A drone's 5 kg battery rides on an aluminium sled that is pushed into its bay by hand, several times a day and often dusty. Design the guide for the sled's edge, one for each side. Datum: the bay floor's top face and centre line, with the door toward +y.

- Sled: 174 mm wide, 2.5 mm thick, with its underside 2.5 mm above the floor.
- Fully in, its leading edge lies at y = -118, and the guides must stop it there.
- Drawn out by 148 mm, it must still be held safely. Latches in the floor lock it when it is fully in, and stop it here.
- The floor has countersunk M4 holes at x = ±92.5, y = 0 and ±110, with screws from below.
- In flight battery and sled press up or down with about 140 N in all.
- Hot summers, cold mornings, no grease. 1,000 a year.

Aluminium on aluminium would gall in the dust, so I take acetal, which slides dry. The rail is a strip of 15 × 8 mm, 280 mm long, sawn to length, with one milled groove.

The groove is 3 mm wide for a 2.5 mm sled, and 5.4 mm deep, which leaves 0.4 mm beside each edge. Lips of 2.5 mm remain above and below, plenty for 70 N a side. At the door it flares to 5.4 mm over the last 8 mm, so the sled finds its way in. The other end is blind, and that is the stop. With the sled drawn out 148 mm, 110 mm of its edge is still in the groove.

Acetal grows more with heat than the floor does, so the M4 screws pass through 5 mm holes. These also let each rail sit 0.5 mm too far in, more than the 0.4 mm beside the sled, so the nuts on top are tightened with the sled between the rails and sliding freely: those at y = -110 and 0 with it pushed in, then those at y = 110 with it drawn out 148 mm, because pushed in its edges end at y = 78. Groove and holes lie symmetrically, so the same rail, turned over, serves the other side.

CAD program (OpenSCAD, mm):

```openscad
// Battery rail. Along y, with its grooved face at x = 0, 82 mm from the bay's centre line, and its half height at z = 0, 4 mm above the bay floor; turned over, it serves on the other side.

$fn = 96;
eps = 0.01;

BATTERY = [152, 244, 62];
BATTERY_PAD_T = 2;
SLED_BEND = 2.5;
RAIL = [15, 280, 8];
RAIL_GROOVE = [5.4, 3];
RAIL_FLARE = [8, 1.2];
RAIL_SCREWS = [-110, 0, 110];
RAIL_SCREW_IN = 10.5;
RAIL_HOLE = 5;  // the holes let the acetal grow

SLED_END = BATTERY[1] / 2 + 0.5 + BATTERY_PAD_T - SLED_BEND;  // where the sled begins to bend up, before and behind the battery
SLED_WING = SLED_END - 4;  // where the edges that run in the rails end

// Seen from the sled: x runs along the rail. It flares toward the door, and its blind end is the sled's stop.
module rail_groove() {
    half = RAIL_GROOVE[1] / 2;
    end = RAIL[1] / 2;
    hull()
        for (x = [-SLED_WING, end])
            translate([x, 0]) circle(half);
    polygon([
        [end - RAIL_FLARE[0], -half],
        [end, -half - RAIL_FLARE[1]],
        [end + eps, -half - RAIL_FLARE[1]],
        [end + eps, half + RAIL_FLARE[1]],
        [end, half + RAIL_FLARE[1]],
        [end - RAIL_FLARE[0], half]
    ]);
}

module rail() {
    difference() {
        translate([0, -RAIL[1] / 2, -RAIL[2] / 2]) cube(RAIL);
        translate([-eps, 0, 0])
            rotate([90, 0, 90])
                linear_extrude(RAIL_GROOVE[0] + eps) rail_groove();
        for (y = RAIL_SCREWS)
            translate([RAIL_SCREW_IN, y, 0])
                cylinder(h = RAIL[2] + 2 * eps, d = RAIL_HOLE, center = true);
    }
}

rail();
```
